This gear turns the drive unit of a 1500 kg pallet truck for steering, and it also hangs the unit's wheel gearbox from the steering bearing. Take the steering axis and the underside of the bearing's inner ring as datum. The inner ring has a 90 mm bore, an outside of 147 mm and six free M8 threads on a 112 mm circle; the fixed outer ring begins just outside it, with its underside level. At 27 mm below, the gearbox has a flange of 200 mm, a neck of 80 mm that centres it, and four holes for M10 on a 176 mm circle at 60, 120, 240 and 300°. A hardened pinion, module 2.5, 20°, 19 teeth, 25 mm wide, with its underside also 27 mm below, drives the gear at 142.5 mm centres, and an encoder's pinion of 17 teeth runs at 140 mm. Steering torque peaks at 600 N m, and the wheel pushes up with 12 kN. Yearly need: 200.

The centres settle the teeth: 2 × 142.5 / 2.5 − 19 = 95, and the encoder's pinion gives the same. At 600 N m the tooth force is 600 / 0.119 = 5.0 kN. On a face 25 mm wide that is about 5000 / (25 × 2.5 × 0.45) = 180 MPa at the root, which 42CrMo4 carries without hardened teeth. The flanks are nearer their limit: 190 × 2.5 × 0.88 × √(5000 × 1.2 / (25 × 47.5)) = 940 MPa. Quenched and tempered to 300 HB, the steel bears about 750 MPa there for good, which is 380 N m of steering torque, and 1200 MPa for up to 100 000 passes. Turning the loaded wheel on the spot takes about 0.8 × 12 000 × 0.022 = 210 N m, with 0.8 for the friction of polyurethane on dry concrete and 22 mm for its mean arm under a tread 75 mm wide. So unhardened teeth will do as long as torque over 380 N m, as from a wheel jammed against a kerb, stays rare.

The blank is turned from a slice of heavy tube and hobbed on its finished bore, so teeth and bore run true to each other. On top, a land of 130 mm stands 2 mm proud and bears on the inner ring, which keeps the turning rim off the fixed outer ring. A 4 mm spigot centres it in the 90 mm bore.

The 80 mm bore takes the gearbox's neck. Six M8 screws go up from below with their heads sunk 9 mm, because the gearbox flange covers them. The four M10 threads run through the full 25 mm.

The part in build123d (millimetres):

```python
"""Ring gear, drawn from its underside up: z = 0 lies 27 mm below the underside of the bearing's inner ring."""

import math
from build123d import *

CLEAR = {3: 3.4, 3.5: 3.9, 4: 4.5, 4.2: 4.6, 5: 5.5, 6: 6.6, 8: 9, 10: 11, 12: 13.5}  # holes for screws
PLAY = 0.04  # comes off every pin and shaft
LEAD_IN = 1  # chamfer of shaft ends and seats
GEARBOX_PCD = 176
GEARBOX_NECK = 80
GEARBOX_SCREWS = (60, 120, 240, 300)
MODULE = 2.5
RING_TEETH = 95
BACKLASH = 0.15
GEAR_W = 25
RING_BOSS = 2
SLEW_BORE = 90
SLEW_IN = 112
SLEW_SCREWS = 6
LAND_D, SPIGOT_H = 130, 4  # land that bears on the steering bearing's inner ring, and height of the spigot in its bore
COUNTERBORE = 15
RING_SINK = 9
UP = (0, 0, 1)
DOWN = (0, 0, -1)


def sin(angle):
    return math.sin(math.radians(angle))


def cos(angle):
    return math.cos(math.radians(angle))


def polar(d, angles, centre=(0, 0)):
    return [(centre[0] + d / 2 * cos(a), centre[1] + d / 2 * sin(a)) for a in angles]


def spaced(count, first=0):
    return [first + 360 * k / count for k in range(count)]


def run(*points):
    """Edges through the points; a third number rounds that corner."""
    spots, edges = [Vector(*p[:2]) for p in points], []
    last = spots[0]
    for before, at, after, point in zip(spots, spots[1:], spots[2:], points[1:]):
        come, go = (at - before).normalized(), (after - at).normalized()
        reach = point[2] * math.tan(math.acos(come.dot(go)) / 2) if len(point) > 2 else 0
        if (at - come * reach - last).length > 1e-6:
            edges.append(Edge.make_line(last, at - come * reach))
        last = at + go * reach
        if reach:
            edges.append(Edge.make_tangent_arc(at - come * reach, come, last))
    return edges + [Edge.make_line(last, spots[-1])] * ((spots[-1] - last).length > 1e-6)


def outline(*points):
    """A face within the points; the first corner is sharp."""
    return Face(Wire(run(*points, points[0])))


def pointing(way, *points):
    """Places whose z axis points that way."""
    return [Plane(p, z_dir=way).location for p in points]


def bores(d, depth, places, point=False):
    """Holes in the open part, each going in against its place's z axis; with the drill's point if they are blind."""
    with Locations(*places):
        Cylinder(d / 2, depth, align=(Align.CENTER, Align.CENTER, Align.MAX), mode=Mode.SUBTRACT)
        if point:
            with Locations((0, 0, -depth)):
                Cone(0, d / 2, 0.3 * d, align=(Align.CENTER, Align.CENTER, Align.MAX), mode=Mode.SUBTRACT)


def turned(*profile):
    """Half section of a round piece from (diameter, z)."""
    return Plane.XZ * outline(*((d / 2, z) for d, z in profile))


RING_SCREWS = polar(SLEW_IN, spaced(SLEW_SCREWS))


def gear(teeth):
    """Involute spur gear of 20 degrees with a tooth on +x."""
    pitch = MODULE * teeth / 2
    base, tip, root = pitch * cos(20), pitch + MODULE, pitch - 1.25 * MODULE
    involute = lambda r: math.degrees(math.tan(math.acos(base / r)) - math.acos(base / r))
    half = lambda r: math.degrees((math.pi * MODULE / 2 - BACKLASH) / 2 / pitch) + involute(pitch) - involute(max(r, base))
    at = lambda r, a: Vector(r * cos(a), r * sin(a))
    foot, edges = max(base, root), []
    radii = [foot + (tip - foot) * k / 4 for k in range(5)]
    for a in spaced(teeth):
        edges += [Edge.make_spline([at(r, a + way * half(r)) for r in radii]) for way in (-1, 1)]
        edges += [Edge.make_line(at(root, a + way * half(foot)), at(foot, a + way * half(foot))) for way in (-1, 1) if foot > root]
        edges.append(Edge.make_three_point_arc(at(tip, a - half(tip)), at(tip, a), at(tip, a + half(tip))))
        edges.append(Edge.make_three_point_arc(at(root, a + half(foot)), at(root, a + 180 / teeth), at(root, a + 360 / teeth - half(foot))))
    return Face(Wire(edges))


top, pilot, c = GEAR_W + RING_BOSS, SLEW_BORE - PLAY, LEAD_IN
with BuildPart() as ring:
    extrude(gear(RING_TEETH), GEAR_W, dir=UP)
    revolve(turned((0, GEAR_W), (LAND_D, GEAR_W), (LAND_D, top), (pilot, top), (pilot, top + SPIGOT_H - c), (pilot - 2 * c, top + SPIGOT_H), (0, top + SPIGOT_H)), Axis.Z)
    revolve(turned((0, 0), (GEARBOX_NECK + 2 * c, 0), (GEARBOX_NECK, c), (GEARBOX_NECK, top + SPIGOT_H), (0, top + SPIGOT_H)), Axis.Z, mode=Mode.SUBTRACT)
    bores(CLEAR[8], top, pointing(DOWN, *RING_SCREWS))
    bores(COUNTERBORE, RING_SINK, pointing(DOWN, *RING_SCREWS))
    bores(10, GEAR_W, pointing(DOWN, *polar(GEARBOX_PCD, GEARBOX_SCREWS)))

result = ring.part
```
